An upright lift motor stands on the tail boom of a model aircraft. This piece joins the two.

- The boom is a thin carbon tube, 22 mm outside. It may not be drilled for this joint.
- The motor has four M3 threads on a 19 mm circle. It pulls up with 20 N and twists about its shaft with up to 0.36 N m.
- The motor must be replaceable without unbonding anything. The way off is over the boom's rear end, where a bonded plug has two keys standing 0.7 mm proud. The left one is up to 5.9 mm wide, the right one up to 3.9 mm. A sprung button, 6 mm across, stands 2.4 mm out of the top of the boom, 22 mm ahead of that end.
- Low mass.
- 3,000 a year.

With no drilling allowed, a slit ring clamps the tube: 26 mm outside, 7 mm long, closed by an M3 screw through a lug below. Tightened to 0.3 N m, the screw pulls with about 0.3 / (0.2 x 0.003) = 500 N. The motor's twist needs only 0.36 / 0.007 = 51 N at the ring's edges.

The motor sits on a 24 x 24 x 3 mm plate above the ring, with its face 15.5 mm over the boom's axis. That leaves less than 1 mm between the screw heads and the tube. It also means that no driver reaches them in place, so the whole mount has to come off.

Two keyways in the bore, 7 and 5.5 mm wide and 1 mm deep, lie at the plate and at the slit. Loosened and turned a quarter to the left, the mount slides over both keys. On the way there the sprung button has to be pressed in flush with the tube, as no keyway passes it. In use they are turned away from the keys' line.

I mill it from 6061-T6 bar with the boom's axis upright, so ring, lug and keyways share one setting.

CAD program (build123d, mm):

```python
"""Rear mount. A slit ring on the boom, which lies along y, under the plate for the motor. To change the motor it is loosened, turned to the left and slid off over the tail plug."""

import math
from build123d import *

def slope(degrees):
    return math.tan(math.radians(degrees))


SIDES = (1, -1)  # left, right
M3_PASS = 3.2
MOTOR_HOLES = 9.5
BOOM_D = 22
MOUNT_TOP = 15.5
MOUNT_PLATE = (24, 24, 3)
MOUNT_RING = (26, 7)
MOUNT_LUG = (12, 20.5, 3.175)
MOUNT_FILLET, CLAMP_SCREW_Z = 2.5, -16.5
MOUNT_KEYWAYS, MOUNT_KEYWAY_DEEP = (7, 5.5), 1  # for the tail plug's keys: widths under the plate and at the slit
MOUNT_KEYWAY_Z = BOOM_D / 2 + MOUNT_KEYWAY_DEEP - MOUNT_LUG[2] / 2


def peg(at, along, d, length, draft=0):
    """A round pin or hole from at; with draft it narrows as it goes."""
    plane = Plane(at, z_dir=along)
    return Solid.make_cone(d / 2, d / 2 - length * slope(draft), length, plane) if draft else Solid.make_cylinder(d / 2, length, plane)


def prism(plane, points, depth, draft=0, both=False, radius=0):
    """An outline on a plane, extruded."""
    with BuildPart() as body:
        with BuildSketch(plane) as outline:
            Polygon(*points, align=None)
            if radius:
                fillet(outline.vertices(), radius)
        extrude(amount=depth, taper=draft, both=both)
    return body.part


def corners(width, length, x=0, y=0):
    return [(x + a * width / 2, y + b * length / 2) for a, b in ((1, -1), (1, 1), (-1, 1), (-1, -1))]


def upright(plan, z0, z1, draft=0, radius=0):
    return prism(Plane.XY.offset(z0), plan, z1 - z0, draft, radius=radius)


DOWN = (0, 0, -1)
LEFT = (1, 0, 0)
RIGHT = (-1, 0, 0)
MOTOR_SCREWS = [(a * MOTOR_HOLES * math.sqrt(0.5), b * MOTOR_HOLES * math.sqrt(0.5)) for a in SIDES for b in SIDES]


def mount_outline():
    """Half of the rear mount, seen along the boom, from the plate down to the lug: (x, z), with the radius where an arc leads there."""
    ring, (lug_wide, lug_reach, _), under = MOUNT_RING[0] / 2, MOUNT_LUG, MOUNT_TOP - MOUNT_PLATE[2]
    apart = ring + MOUNT_FILLET
    neck = (math.sqrt(apart ** 2 - (under - MOUNT_FILLET) ** 2), under - MOUNT_FILLET)
    root = (lug_wide / 2 + MOUNT_FILLET, -math.sqrt(apart ** 2 - (lug_wide / 2 + MOUNT_FILLET) ** 2))
    touch = lambda centre: (centre[0] * ring / apart, centre[1] * ring / apart)
    return [(neck[0], under), (*touch(neck), -MOUNT_FILLET), (*touch(root), ring), (lug_wide / 2, root[1], -MOUNT_FILLET), (lug_wide / 2, -lug_reach)]


(width, length, thick), (_, lug_reach, slit), half = MOUNT_PLATE, MOUNT_LUG, mount_outline()
with BuildPart() as mount:
    with BuildSketch(Plane.XZ):
        with BuildLine():
            for start, end in zip([(0, half[0][1]), *half], [*half, (0, -lug_reach)]):
                RadiusArc(start[:2], end[:2], end[2]) if len(end) == 3 else Line(start[:2], end)
            mirror(about=Plane.YZ)
        make_face()
        Circle(BOOM_D / 2, mode=Mode.SUBTRACT)
        Polygon(*corners(slit, lug_reach, 0, -lug_reach / 2), align=None, mode=Mode.SUBTRACT)
        for way, wide in zip(SIDES, MOUNT_KEYWAYS):
            with Locations((0, way * MOUNT_KEYWAY_Z)):
                SlotOverall(wide, slit, mode=Mode.SUBTRACT)
    extrude(amount=MOUNT_RING[1] / 2, both=True)
    add(upright(corners(width, length), MOUNT_TOP - thick, MOUNT_TOP))
    add([peg((x, y, MOUNT_TOP), DOWN, M3_PASS, thick) for x, y in MOTOR_SCREWS], mode=Mode.SUBTRACT)
    add([peg((0, 0, CLAMP_SCREW_Z), LEFT, M3_PASS, 10), peg((0, 0, CLAMP_SCREW_Z), RIGHT, 3, 10)], mode=Mode.SUBTRACT)  # M3

result = mount.part
```
